A vertical thruster in the nose of an underwater vehicle needs a duct from the top of the hull to the bottom. Please design the duct; we build one vehicle a year.

Datum: the duct's axis and the hull's mid-height.

- The inside of the skin lies 421 above and below mid-height at 120 forward of the axis, 453 beside the axis, and 467 at 120 aft. The skin's openings will be cut to your bore.
- A deck with a 241 mm hole surrounds the duct just under mid-height; a collar bonded to the duct will rest on it.
- The thruster's propeller is 213 across. Its foot, shaped to your bore, stands on the aft wall with M6 threads at heights 162 and 238. A connector 22 across enters between them, at 200.
- Thrust is 300 N either way along the axis.

The duct floods, so pressure is equal on both sides. Water is 2 °C at depth.

The propeller sets the least bore and the deck's hole the greatest outside. Tube of 240 x 6 fits between them: its 228 bore leaves 7.5 mm round the blade tips, and it passes the deck with half a millimetre to spare all round.

PVC doesn't corrode and bonds well to a collar. Stock pipe comes 225 and 250 across, not 240: with a 6 mm wall the first has a bore of 213, the propeller's own size, and the second doesn't pass the deck. So the tube must be formed to order from 6 mm sheet, its welded seam forward and dressed flush; after that the duct needs only a saw and a drill.

Both ends are sawn at 11°, 443 from mid-height on the axis. This straight cut lies about 1 mm inside the skin fore and aft and 10 mm at the sides, where the skin bulges, so the duct doesn't touch it.

Thrust acts on the axis, 114 from the wall, and tips the foot with 300 x 0.114 = 34 N m. Over screws 76 apart that is 450 N each. Two 6.6 mm holes take them from outside, and a 25 mm hole between lets the connector through.

The model, in CadQuery:

```python
"""Bow tunnel."""

import math
import cadquery as cq

HALF_H = 475
SIDES = (1, -1)
TUNNEL_D = 240
TUNNEL_WALL = 6
HEAVE_Z, HEAVE_SCREW, HEAVE_SUNK = 200, 38, 7
CLEARANCE = {3: 3.4, 4: 4.5, 5: 5.5, 6: 6.6, 8: 9, 10: 11, 12: 13.5, 16: 17.5}

# Height at the middle and slope in degrees of the plane just under the skin.
height, slope = 443, 11.0
rise = TUNNEL_D * math.tan(math.radians(slope))

# side view between the two sloping ends, wider than the tube
between_ends = (
    cq.Workplane("YZ")
    .polyline([
        (-TUNNEL_D, -height + rise),
        (TUNNEL_D, -height - rise),
        (TUNNEL_D, height + rise),
        (-TUNNEL_D, height - rise),
    ])
    .close()
    .extrude(TUNNEL_D, both=True)
)

tube = (
    cq.Workplane("XY")
    .circle(TUNNEL_D / 2)
    .circle(TUNNEL_D / 2 - TUNNEL_WALL)
    .extrude(HALF_H + 20, both=True)
    .intersect(between_ends)
)

# heave screws
tube = (
    tube.copyWorkplane(cq.Workplane("XZ", origin=(0, TUNNEL_D / 2, HEAVE_Z)))
    .pushPoints([(0, s * HEAVE_SCREW) for s in SIDES])
    .circle(CLEARANCE[6] / 2)
    .cutBlind(10)
)

# heave port
tube = (
    tube.copyWorkplane(cq.Workplane("XZ", origin=(0, TUNNEL_D / 2 - HEAVE_SUNK + 10, HEAVE_Z)))
    .circle(25 / 2)
    .cutBlind(10 + 3)
)

result = tube
```
